Behind this part lie the leads in the side box of a robot's turret, which needs closing against spatter and grinding dust but must open with a hand tool. The box's flat rim has corners, in mm from the turning axis and above the base's mounting face, at (−76, 179), (88, 179), (88, 266), (36, 300), (−62, 300), (−104, 258) and (−104, 212), each rounded to a radius of 14 mm, with M5 threads at (−68, 191), (75, 192), (76, 260), (32, 288), (−57, 288) and (−92, 236). A blind rubber plug for a 20 mm hole in 2 mm sheet sits at (4, 264); there is no load but handling and knocks, and 3,000 are made a year.

No force acts here except a knock, so a flat plate is enough. It needs no forming tool, and a laser cuts outline and holes in one go.

I choose 2 mm DC01 sheet. It suits the plug's groove and stays stiff over an opening of about 156 × 85 mm. Steel weighs about 0.3 kg here, but the turret only swings level, so no motor has to lift it, and steel is cheaper than aluminium.

The outline follows the rim 2 mm inside its edge. A casting's edge varies, and the margin keeps the sheet from standing out where it could catch a sleeve or a cable. The six holes are 5.5 mm for M5, which takes up the spread between cut sheet and tapped casting. One 20 mm hole takes the plug. The plate is tumbled to take off the burr and then powder coated.

CAD program (CadQuery, mm):

```python
"""Turret side cover, drawn lying flat: x is measured from the turning axis, y is the height above the base's mounting face, and z = 0 is the outer face."""

import cadquery as cq

COVER_T = 2
HUMP_TOP = 300
HUMP_R = 14
HUMP = [(-76, 179), (88, 179), (88, 266), (36, HUMP_TOP), (-62, HUMP_TOP), (-104, 258), (-104, 212)]
SIDE_SCREWS = [(-68, 191), (75, 192), (76, 260), (32, 288), (-57, 288), (-92, 236)]
SIDE_PLUG_D, SIDE_PLUG_AT = 20, (4, 264)
INSET = 2  # the outline moved inward, with its radii kept concentric

plate = (
    cq.Workplane("XY")
    .polyline(HUMP)
    .close()
    .offset2D(-INSET)
    .extrude(COVER_T)
    .edges("|Z")
    .fillet(HUMP_R - INSET)
)

result = (
    plate.faces(">Z")
    .workplane(origin=(0, 0, 0))
    .pushPoints(SIDE_SCREWS)
    .hole(5.5)
    .pushPoints([SIDE_PLUG_AT])
    .hole(SIDE_PLUG_D)
)
```
